Please design the upper end piece of the bellows that seals our moving stage. Twelve a year.

Take z = 0 at the underside of the chamber's bottom flange, z up. That flange has a 42 mm bore, an O-ring groove from 47.2 to 56.8 mm diameter in its underside, and four M5 threads on a 72 mm circle. A 36 mm stem passes through the middle and slides ±10 mm. The bellows hangs below, its last diaphragm at z = −10: outside diameter 59, inside 39, only 0.13 mm thick, to be joined vacuum-tight.

Inside is high vacuum, later hydrogen; outside is room air. The bellows must come off for replacement without cutting. The air pressure on this joint nearly balances, so the screws mainly squeeze the O-ring.

The hard part is joining a 0.13 mm diaphragm to a solid ring. A thick edge would draw the heat away and the diaphragm would burn first. So a groove 1.5 wide and 2 deep, cut round the 59 mm body just above its end, leaves a lip 0.8 mm thick to melt with it.

The piece is turned from 316L bar, which welds to a stainless bellows and suits vacuum. An 84 mm flange, 6 thick, carries four 5.5 mm holes on the 72 mm circle. An 8.5 mm screw head there clears the body by 2.2 mm. Its top face is the O-ring's plain sealing face.

A pilot of 41.9 mm, 3 high, centres it in the 42 mm bore. The 38 mm bore leaves the stem 1 mm all round.

CAD program (CadQuery, mm):

```python
"""Bellows neck. The bellows' upper end piece. Its lip takes the last diaphragm, and its flange is screwed to the bottom flange over an O-ring."""

import cadquery as cq

CLEAR = {3: 3.4, 4: 4.5, 5: 5.5, 6: 6.6, 8: 9}
STEM_PASS = 38
WELD_LIP, LIP_GROOVE, WELD_RELIEF = 0.8, 1.5, 4
NECK_D = 42
NECK_PILOT = 3
NECK_FLANGE_D = 84
NECK_T = 6
NECK_SCREWS = (72 / 2, 45, 360, 4)  # radius, start angle, arc, count
BELLOWS = 59

foot = -NECK_T - WELD_RELIEF

groove = (
    cq.Workplane("XY", origin=(0, 0, foot + WELD_LIP))
    .circle(NECK_FLANGE_D / 2)
    .circle((BELLOWS - WELD_RELIEF) / 2)
    .extrude(LIP_GROOVE)
)

result = (
    cq.Workplane("XY")
    .circle((NECK_D - 0.1) / 2)
    .circle(STEM_PASS / 2)
    .extrude(NECK_PILOT)
    .union(cq.Workplane("XY").circle(NECK_FLANGE_D / 2).circle(STEM_PASS / 2).extrude(-NECK_T))
    .union(
        cq.Workplane("XY", origin=(0, 0, foot))
        .circle(BELLOWS / 2)
        .circle(STEM_PASS / 2)
        .extrude(WELD_RELIEF)
    )
    .cut(groove)
    .cut(cq.Workplane("XY").polarArray(*NECK_SCREWS).circle(CLEAR[5] / 2).extrude(-NECK_T))
)
```
